Two doors close the electrical cabinet at the rear of a wafer grinder, and inside the 2 mm rear wall a fixed frame is needed for their seals and lock cams to close against. From the midpoint between the doors on the wall's outer face, the doors, 464 x 1164 mm and 20 mm deep, sit flush at x = ±255 in openings 3 mm larger all round, with 3 mm foam seals to be squeezed to 2 mm; a tube post 40 mm wide and 20 mm deep stands behind the wall at x = 0, and a foot 50 mm wide, its top 578 mm below the midpoint, ties the frame's inner side to the machine. The cams swing 47 mm inward from x = ±53, two interlock switches sit inside at x = 10, 150 mm down, and x = −10, 150 mm up, each on two M4 studs 22 mm apart, and 40 frames a year are needed.

Both doors should seal on one plane, so I make the frame from a single 2 mm sheet, laser-cut and folded, and weld it to wall and post.

The sealing face has to lie 22 mm behind the wall's outer face: 20 mm of door and 2 mm of squeezed seal. The four edges are folded 22 mm high and reach the wall's inner face from there. The outline of 994 x 1184 mm puts that weld 7 mm outside the door openings.

The two cut-outs are 448 x 1148 mm, so each door laps the frame by 8 mm on every side, which gives the foam its track. Between them stays a bar 62 mm wide. The post backs its middle 40 mm, and the seals lie on the 11 mm to either side. Each cam laps this bar by 25 mm. Four Ø4 holes take pressed-in studs for the switches.

CAD program (FreeCAD, mm):

```python
"""Door frame. The rebate of both cabinet doors: its rim is welded to the rear wall, and its middle bar to the post.

Its inner face is on z = 0, 24 mm in from the wall's outer face. z points out of the cabinet and y up; x runs to the right as seen from behind the machine, against the brief's x.
"""

import math

import FreeCAD as App
import Part
from FreeCAD import Vector

UP = Vector(0, 0, 1)


def pm(half, about=0):
    return about - half, about + half


SHEET, BEND = 2, 2
PANEL_DEEP = 20
SEAL_GAP = 2
CABINET_DOOR_X = 255
CABINET_DOOR_W = 464
CABINET_DOOR_H = 1164
INTERLOCK_UP = 150
INTERLOCK_SCREWS = pm(11)
DOOR_FRAME_DEEP, DOOR_FRAME_LAP, DOOR_FRAME_OUT = PANEL_DEEP + SEAL_GAP + SHEET, 8, 10  # the doors shut on its seals, and their cams go behind it
INTERLOCK_X = 10
INTERLOCK_STUD = 4


def opening(x, y, w, h, r):
    body = Part.makeBox(w, h, SHEET, Vector(x - w / 2, y - h / 2, 0))
    return body.makeFillet(r, [e for e in body.Edges if e.BoundBox.ZLength > SHEET / 2])


def folded(out, start, end):
    """A quarter bend along y, from the sheet on z = 0 up to the flange whose outer face is at x = out."""
    inner, outer = BEND, BEND + SHEET
    x, z = out - outer, outer
    c = math.sqrt(0.5)
    section = Part.Wire([
        Part.Arc(Vector(x, start, z - outer), Vector(x + outer * c, start, z - outer * c), Vector(x + outer, start, z)).toShape(),
        Part.LineSegment(Vector(x + outer, start, z), Vector(x + inner, start, z)).toShape(),
        Part.Arc(Vector(x + inner, start, z), Vector(x + inner * c, start, z - inner * c), Vector(x, start, z - inner)).toShape(),
        Part.LineSegment(Vector(x, start, z - inner), Vector(x, start, z - outer)).toShape(),
    ])
    return Part.Face(section).extrude(Vector(0, end - start, 0))


def tray(w, h, high):
    """A sheet on z = 0 with its edges at +x, +y, -x, -y folded up so high; closed corners keep a gap of 0.5."""
    zone = SHEET + BEND
    sheet = Part.makeBox(w - 2 * zone, h - 2 * zone, SHEET, Vector(zone - w / 2, zone - h / 2, 0))
    sides = []
    for k in range(4):
        out, half = (h / 2, w / 2) if k % 2 else (w / 2, h / 2)
        short = (SHEET + 0.5) * (k % 2)
        bend = folded(out, zone - half, half - zone)
        flange = Part.makeBox(SHEET, 2 * (half - short), high - zone, Vector(out - SHEET, short - half, zone))
        sides += [s.rotated(Vector(0, 0, 0), UP, 90 * k) for s in (bend, flange)]
    return sheet.multiFuse(sides).removeSplitter()


frame = tray(2 * (CABINET_DOOR_X + DOOR_FRAME_OUT) + CABINET_DOOR_W, CABINET_DOOR_H + 2 * DOOR_FRAME_OUT, DOOR_FRAME_DEEP - SHEET)

cuts = [opening(x, 0, CABINET_DOOR_W - 2 * DOOR_FRAME_LAP, CABINET_DOOR_H - 2 * DOOR_FRAME_LAP, 6) for x in pm(CABINET_DOOR_X)]
for s in (1, -1):
    for y in INTERLOCK_SCREWS:
        cuts.append(Part.makeCylinder(INTERLOCK_STUD / 2, SHEET, Vector(-s * INTERLOCK_X, y - s * INTERLOCK_UP, 0), UP))

result = frame.cut(cuts).removeSplitter()
Part.show(result)
```
